Ten of these hold the swinging ends of the five drives on a hand exoskeleton, 300 a year. Each takes either an actuator's eye (8 mm wide, 4.5 mm radius) or a lever's lug (8 mm wide, 5 mm radius) on an M4 screw whose axis lies 10 mm above the bracket's underside. Below is a printed plate with a seat 10.6 mm long and 10.2 mm wide, 0.6 mm deep, and one M3 countersunk screw that comes up through its middle and ends 3 mm above the seat's floor. The drive pushes and pulls along the plate with up to 42 N at the pivot, and a jammed finger can lift it with 65 N. Neighbouring pivots are as little as 20 mm apart.

A U of 1.5 mm sheet, laser cut and bent twice, is 11.6 mm wide and leaves room for screw heads between neighbours 20 mm apart. It is 8.6 mm inside, so an 8 mm eye swings with 0.3 mm each side.

The legs are 10 mm long along the thrust. The foot tips about its end, 5 mm from the screw, which then pulls with 42 × 10 / 5 + 65 = 149 N. That bends the foot beside its hole with 149 × 10.1 / 4 / 2.2 = 170 MPa, under half the steel's yield. A 4.2 mm hole in the foot takes a self-clinching M3 nut 1.5 mm high, as thin sheet holds too little thread. The hole's edge is only 1 mm from the bends, which would pull it out of round, so it is laser cut at 3 mm and opened to 4.2 mm after bending. The lug still turns 2 mm above that nut.

The inner bend radius is only 1.2 mm, so the steel is a cold-forming grade, S355MC, which yields at 355 MPa. It is ordered with a hardness of 80 HRB at most, which lets the nut clinch. A softer grade such as DC01 would not keep the foot under half its yield. The foot, with the start of its bends, drops into the seat, which keeps the bracket from turning on its one screw.

The part in CadQuery (millimetres):

```python
"""Bracket."""

import cadquery as cq

PIN_HOLE = 4.2
LEAD_IN = 0.3
BRACKET_T, BRACKET_IN, BRACKET_L, BRACKET_HOLE_Z, BRACKET_R = 1.5, 8.6, 10, 10, 1.2
BRACKET_OUT = BRACKET_IN + 2 * BRACKET_T
CLINCH_HOLE = 4.2

channel = (
    cq.Workplane("XY")
    .box(2 * BRACKET_L, BRACKET_IN, 2 * BRACKET_HOLE_Z, centered=(True, True, False))
    .edges("|X")
    .fillet(BRACKET_R)
    .translate((0, 0, BRACKET_T))
)
pin_hole = (
    cq.Workplane("XZ", origin=(0, 0, BRACKET_HOLE_Z))
    .circle(PIN_HOLE / 2)
    .extrude(BRACKET_OUT, both=True)
)
clinch_hole = cq.Workplane("XY").circle(CLINCH_HOLE / 2).extrude(BRACKET_T)

bracket = (
    cq.Workplane("XZ")
    .moveTo(-BRACKET_L / 2, 0)
    .lineTo(BRACKET_L / 2, 0)
    .lineTo(BRACKET_L / 2, BRACKET_HOLE_Z)
    .threePointArc((0, BRACKET_HOLE_Z + BRACKET_L / 2), (-BRACKET_L / 2, BRACKET_HOLE_Z))
    .close()
    .extrude(BRACKET_OUT / 2, both=True)
    .edges("|X and <Z")
    .fillet(BRACKET_R + BRACKET_T)
    .cut(channel)
    .cut(pin_hole)
)
for side in ("<Y", ">Y"):
    bracket = bracket.faces(side).edges(cq.selectors.RadiusNthSelector(0)).chamfer(LEAD_IN)

result = bracket.cut(clinch_hole)
```
